A duct is needed round the 80 mm propeller of an underwater thruster that pushes with up to 26 N ahead or astern. It mounts on the motor's nose, which is 28 mm in diameter and stands 25 mm out from a 46 mm shoulder. Measured from that shoulder, the nose has M3 threads on opposite sides at 5 mm, and an oil plug at 16 mm, a quarter turn away, whose 8 mm head reaches a radius of 15.7 mm and must stay accessible to a key. The propeller's hub turns between 28 and 50 mm. On some thrusters a guard is fixed at 69 mm by four 2.9 mm tapping screws on a 96 mm circle, 45° from the M3 threads, reaching 7.5 mm in. The whole must pass a 104 mm opening. Sea water, 200 a year.

Equal thrust both ways asks for a bell at each end of the duct. With the arms and hub added, that shape is natural for powder printing in PA12, which needs no draft and doesn't corrode.

The duct is 46 mm long, 93 mm outside and 82 mm in the bore, so the blades run 1 mm clear. Its middle wall is 2.8 mm.

Four elliptical arms sweep from the hub towards the propeller, 4 × 16 mm at the root and 3.4 × 7 mm at the duct. Their thin side faces the flow. Even if the duct took all 26 N, each arm would carry 6.5 N.

The hub slides over the nose with a 28.3 mm bore, and two sunk M3 screws hold it. A channel lets it pass the oil plug's head, and a 9 mm hole admits the key.

Four lugs with 2.3 mm pilot holes take the guard. They measure 102.5 mm across, just inside the opening.

The part in CadQuery (millimetres):

```python
"""Nozzle. The duct, with a bell at each end so that it pushes alike both ways, on four swept arms and a hub that fairs the nose cap.
z runs along the motor's axis towards the propeller; the shoulder from which the brief measures lies at z = 155."""

import math
import cadquery as cq

CLEAR = {2: 2.4, 3: 3.4, 4: 4.5, 5: 5.5, 6: 6.6}
CAN_D = 46
NOSE_D, NOSE_Z, NOSE_SCREW_Z = 28, (155, 180), 160
OIL_Z = 171
OIL_SEAT = 13.2
OIL_HEAD = (8, 2.5)
OIL_ACCESS = 9
NOZZLE_D, NOZZLE_BORE, NOZZLE_Z, NOZZLE_SEAT = 93, 82, (177, 223), 18
LUG_R = 48
LUG_D = 6.5
LUG_Z = 224
LUG_L = 12
LUG_PILOT = (2.3, 9)


def flare(out, along, lean=0):
    """Radius of an arc that sets off along the axis, leaning outwards by lean, and ends out and along from its start."""
    return (out**2 + along**2) * math.hypot(1, lean) / (2 * (out - lean * along))


(inlet, outlet), inner, outer, hub = NOZZLE_Z, NOZZLE_BORE / 2, NOZZLE_D / 2, NOSE_D / 2 + 0.15

lugs = (
    cq.Workplane("XY", origin=(0, 0, LUG_Z))
    .polarArray(LUG_R - LUG_D / 2, 45, 360, 4)
    .slot2D(2 * LUG_D, LUG_D)
    .extrude(-LUG_L)
    .cut(cq.Solid.makeCone(inner + 1.5, inner + 3.5, LUG_L, cq.Vector(0, 0, LUG_Z - LUG_L)))  # the lugs end inside the duct's wall
)

duct = (
    cq.Workplane("XZ")
    .moveTo(inner, outlet - 12)
    .lineTo(inner, inlet + 12)
    .tangentArcPoint((outer - 3.7, inlet + 1.5), relative=False)
    .threePointArc((outer - 1.7, inlet), (outer, inlet + 2))
    .radiusArc((inner + 2.8, inlet + 16), flare(outer - inner - 2.8, 14))
    .lineTo(inner + 2.8, outlet - 16)
    .tangentArcPoint((outer, outlet - 2), relative=False)
    .threePointArc((outer - 1.7, outlet), (outer - 3.7, outlet - 1.5))
    .radiusArc((inner, outlet - 12), -flare(outer - 3.7 - inner, 10.5))
    .close()
    .revolve(360, (0, 0, 0), (0, 1, 0))
)

fairing = (
    cq.Workplane("XZ")
    .moveTo(hub + 2, NOSE_Z[1])
    .radiusArc(
        (CAN_D / 2, NOSE_Z[0] + 1.5),
        -flare(CAN_D / 2 - hub - 2, NOSE_Z[1] - NOSE_Z[0] - 1.5, 0.1),
    )
    .lineTo(CAN_D / 2, NOSE_Z[0])
    .lineTo(hub + 0.8, NOSE_Z[0])
    .lineTo(hub, NOSE_Z[0] + 0.8)
    .lineTo(hub, NOSE_Z[1])
    .close()
    .revolve(360, (0, 0, 0), (0, 1, 0))
)

arm = (
    cq.Workplane("YZ", origin=(hub + 1, 0, inlet - 9))
    .ellipse(2, 8)
    .transformed(offset=(0, 13.5, outer - 2.2 - (hub + 1)))
    .ellipse(1.7, 3.5)
    .loft()
)

nozzle = lugs.union(duct).union(fairing)
for k in range(4):
    nozzle = nozzle.union(arm.rotate((0, 0, 0), (0, 0, 1), 45 + 90 * k))

screw_seat = (
    cq.Workplane("YZ", origin=(NOZZLE_SEAT, 0, NOSE_SCREW_Z))
    .circle(6.4 / 2)
    .extrude(CAN_D / 2 - NOZZLE_SEAT)
)
screw_holes = (
    cq.Workplane("YZ", origin=(0, 0, NOSE_SCREW_Z))
    .circle(CLEAR[3] / 2)
    .extrude(CAN_D / 2, both=True)
)
oil_hole = cq.Workplane("XZ", origin=(0, 0, OIL_Z)).circle(OIL_ACCESS / 2).extrude(-CAN_D / 2)

# the hub slides on over the oil plug's head
oil_slot = (
    cq.Workplane("XY", origin=(0, OIL_SEAT, NOSE_Z[0]))
    .rect(OIL_ACCESS - 0.4, 2 * OIL_HEAD[1] + 0.6)
    .extrude(OIL_Z - NOSE_Z[0])
    .edges("|Z")
    .fillet(1.5)
)

pilot_d, pilot_depth = LUG_PILOT
pilots = (
    cq.Workplane("XY", origin=(0, 0, LUG_Z))
    .polarArray(LUG_R, 45, 360, 4)
    .circle(pilot_d / 2)
    .extrude(-pilot_depth)
)

result = (
    nozzle.cut(screw_seat)
    .cut(screw_seat.mirror("YZ"))
    .cut(screw_holes)
    .cut(oil_hole)
    .cut(oil_slot)
    .cut(pilots)
)
```
